- Driven wheel of the last compound gear in a servo. Heights in mm along its axis, from the end face of the pinion it is fixed to.
- Driven by a 10-tooth pinion, module 0.4, 20°, shifted +0.5; centre distance 9.0, teeth at heights −0.05 to 2.5. The ratio is 3.5.
- Passes 0.83 N·m at stall to its own pinion: 10 teeth, module 0.5, 20°, shifted +0.5, turned down to Ø5.7 over heights 0 to 2.0. That stub enters from the 2.0 side.
- Free space: heights −0.4 to 2.4, Ø14.8. A ball bearing, Ø10 on an axis 10.75 away, reaches into it as far as height −0.2.
- Turns both ways, in grease, and reverses under load.
- Quantity: 5,000 a year.

The ratio fixes 35 teeth, shifted −0.5 to suit the pinion, and 14.4 mm over the tips. At stall they carry 0.83 N·m / 7 mm = 119 N and reverse often, so I use 16MnCr5 with hardened teeth. A width of 2.0 mm fills the stub and leaves 0.4 mm free on each side, but only 0.2 mm where the rim passes the bearing.

The blank is turned, broached, hobbed and ground to width. The broached socket copies the pinion's ten teeth. It is 0.01 mm tight on the stub's tips, which centres the wheel, while the flanks lie line to line and take the torque: 322 N over about 9.8 mm² is 33 MPa. Inside, the socket stops at 4.6 mm, clear of the stub's roots.

For that fit the lands at the socket's tips are round, Ø5.69, and its flanks take the pinion's own outline. With straight lines between the corners, the lands would be flat and 5.65 mm across, which is 0.05 mm tight on the round stub, and the flanks would be 0.01 to 0.02 mm tight a side. The model draws each flank as one arc, within 0.01 mm of the involute; the broach is ground to the involute itself.

The socket stays soft, so it yields a little to the hard stub and doesn't crack. A 120° countersink on the entry side leads the stub in.

The model, in CadQuery:

```python
"""Third wheel."""

import math
import cadquery as cq

PRESSURE_ANGLE, SHIFT, TOPPING, BACKLASH = 20, 0.5, 0.2, 0.01


class Gear:
    def __init__(self, module, teeth, shift, backlash, topping=0):
        self.module = module
        self.teeth = teeth
        self.shift = shift
        self.backlash = backlash
        self.topping = topping


WHEEL_3 = Gear(0.4, 35, -SHIFT, 0.02)
PINION_3 = Gear(0.5, 10, SHIFT, BACKLASH, TOPPING)


def polar(r, degrees):
    return r * math.cos(math.radians(degrees)), r * math.sin(math.radians(degrees))


def tip_d(gear):
    return gear.module * (gear.teeth + 2 + 2 * (gear.shift - gear.topping))


def root_d(gear):
    return gear.module * (gear.teeth - 2.5 + 2 * gear.shift)


STUB_PRESS, SOCKET_SINK, SOCKET_SINK_ANGLE = 0.01, 0.1, 120
WHEEL_3_W = 2.0
STUB_3_D = 5.7
PILOT_3_D = 4.6


def half_tooth(gear, r):
    """Half the angle that a tooth spans at a radius; the flank is radial below the base circle."""
    alpha = math.radians(PRESSURE_ANGLE)
    pitch_r = gear.module * gear.teeth / 2
    thickness = gear.module * (math.pi / 2 + 2 * gear.shift * math.tan(alpha)) - gear.backlash
    roll = math.acos(min(1, pitch_r * math.cos(alpha) / r))
    return math.degrees(thickness / (2 * pitch_r) + math.tan(alpha) - alpha - math.tan(roll) + roll)


def teeth_outline(gear):
    """A spur gear with a tooth on +X."""
    root, tip, pitch = root_d(gear) / 2, tip_d(gear) / 2 + 0.01, 360 / gear.teeth
    start = gear.module * gear.teeth / 2 * math.cos(math.radians(PRESSURE_ANGLE))
    middle = 0.6 * start + 0.4 * tip
    foot, waist, crest = (half_tooth(gear, r) for r in (start, middle, tip))
    outline = cq.Workplane("XY").moveTo(*polar(root, -foot))
    for k in range(gear.teeth):
        a = k * pitch
        outline = (
            outline.lineTo(*polar(start, a - foot))
            .threePointArc(polar(middle, a - waist), polar(tip, a - crest))
            .lineTo(*polar(tip, a + crest))
            .threePointArc(polar(middle, a + waist), polar(start, a + foot))
            .lineTo(*polar(root, a + foot))
        )
        if k < gear.teeth - 1:
            outline = outline.lineTo(*polar(root, a + pitch - foot))
    return outline.close()


def socket(pinion, stub_d, height):
    """A wheel's toothed hole: the outline of its pinion's stub, less the press at the round tips."""
    stub = cq.Workplane("XY").circle((stub_d - STUB_PRESS) / 2).extrude(height)
    return teeth_outline(pinion).extrude(height).intersect(stub)


disc = cq.Workplane("XY").circle(tip_d(WHEEL_3) / 2).extrude(WHEEL_3_W)

result = (
    teeth_outline(WHEEL_3)
    .extrude(WHEEL_3_W)
    .intersect(disc)
    .faces(">Z")
    .workplane(origin=(0, 0, WHEEL_3_W))
    .cskHole(PILOT_3_D, STUB_3_D + SOCKET_SINK, SOCKET_SINK_ANGLE)
    .cut(socket(PINION_3, STUB_3_D, WHEEL_3_W))
)
```
